A mobile robot's battery goes in from below through a hatch in its steel floor plate. This part shuts the hatch, carries the battery and keeps it from sliding fore and aft (y).

Take the hatch's centre on the plate's underside as datum. The hatch is 133 mm in x and 141 in y. The pack measures 130 x 132 x 162 mm high, has its edges rounded to a 4 mm radius and weighs 5.2 kg. Its underside must sit level with the plate's underside, where foam pads above it are squeezed. The plate has M5 threads at x = ±82, y = ±33. Motor leads pass notches in the plate, 12 mm wide on y = 0, that run outward from x = ±76; a lead must be able to drop out there with this part in place.

Nothing may hang more than 7 mm below the plate, screw heads included. Staff handle it with bare hands. Dry shop floor, some mopping water. 150 a year.

A flat plate would carry the pack but not steady it. So this is one 3 mm galvanised sheet, laser-cut, with two cheeks bent up. The cheeks stand 133 mm apart inside, which leaves the pack 0.5 mm each side, and 139 outside, so they pass the 141 mm hatch. They reach 33 mm above the tray's floor.

Ears 88 mm wide make the tray 180 mm long, with four 5.5 mm holes for the plate's threads. With 51 N in the middle of a 164 mm span, the bending stress is 2.1 N m / 132 mm³ = 16 MPa. The thickness also keeps the tray flat against the foam's push. Sheet and button heads together hang 5.75 mm below the plate.

Open notches, 12 mm wide, repeat those of the floor plate, so a wheel's lead drops out without removing the battery. Tumbling takes the sharp edges off for bare hands.

The model, in build123d:

```python
"""Battery tray. Shuts the hatch from below and presses the battery up against the foam pads. z = 0 is the tray's underside, 3 mm below the floor plate's."""

from build123d import *

CLEAR = {3: 3.4, 4: 4.5, 5: 5.5, 6: 6.6, 8: 9}  # ISO 273 clearance holes
SHEET_T, SHEET_R = 2, 2  # defaults of bent(): thickness and inside bend radius; the tray passes its own
LEAD_NOTCH_X, LEAD_NOTCH_W = 82, 12  # a lead notch: middle of its round inner end, and its width
ROD_X = 115
BATTERY = (130, 132, 162)
BATTERY_PLAY = 0.5
TRAY_T, TRAY_W, TRAY_H, TRAY_L, TRAY_EAR, TRAY_SCREWS = 3, 122, 36, 180, 88, (164, 66)


def bent(points, t=SHEET_T, r=SHEET_R):
    """The section of a bent sheet whose middle runs through the points; r is the inside radius."""
    points = [Vector(p) for p in points]
    normals = [(b - a).normalized().cross(Vector(0, 0, 1)) for a, b in zip(points, points[1:])]
    mitres = [m * (t / 2) for m in (normals[0], *((a + b) / (1 + a.dot(b)) for a, b in zip(normals, normals[1:])), normals[-1])]
    with BuildSketch() as section:
        Polygon(*(p + m for p, m in zip(points, mitres)), *[p - m for p, m in zip(points, mitres)][::-1], align=None)
        for p, m, a, b in zip(points[1:], mitres[1:], normals, normals[1:]):
            outward = m if a.cross(b).Z > 0 else -m
            fillet(section.vertices().sort_by_distance(p + outward)[0], r + t)
            fillet(section.vertices().sort_by_distance(p - outward)[0], r)
    return section.face()


def grid(dx, dy, at=(0, 0)):
    return [(at[0] + i * dx / 2, at[1] + j * dy / 2) for j in (-1, 1) for i in (-1, 1)]


def holes(points, d):
    """Holes in the sketch being built."""
    with Locations(*points):
        Circle(d / 2, mode=Mode.SUBTRACT)


def lead_notches():
    """The motor leads' notches in the sketch being built, open toward the wheels."""
    with PolarLocations((LEAD_NOTCH_X + ROD_X) / 2, 2):
        SlotCenterToCenter(ROD_X - LEAD_NOTCH_X, LEAD_NOTCH_W, mode=Mode.SUBTRACT)


TRAY_FIXINGS = grid(*TRAY_SCREWS)

y = BATTERY[1] / 2 + BATTERY_PLAY + TRAY_T / 2
with BuildPart() as tray:
    extrude(Plane.YZ * bent([(-y, TRAY_H), (-y, TRAY_T / 2), (y, TRAY_T / 2), (y, TRAY_H)], TRAY_T, TRAY_T), TRAY_W / 2, both=True)
    with BuildSketch():
        RectangleRounded(TRAY_L, TRAY_EAR, 6)
        lead_notches()
        holes(TRAY_FIXINGS, CLEAR[5])
    extrude(amount=TRAY_T)

result = tray.part
```
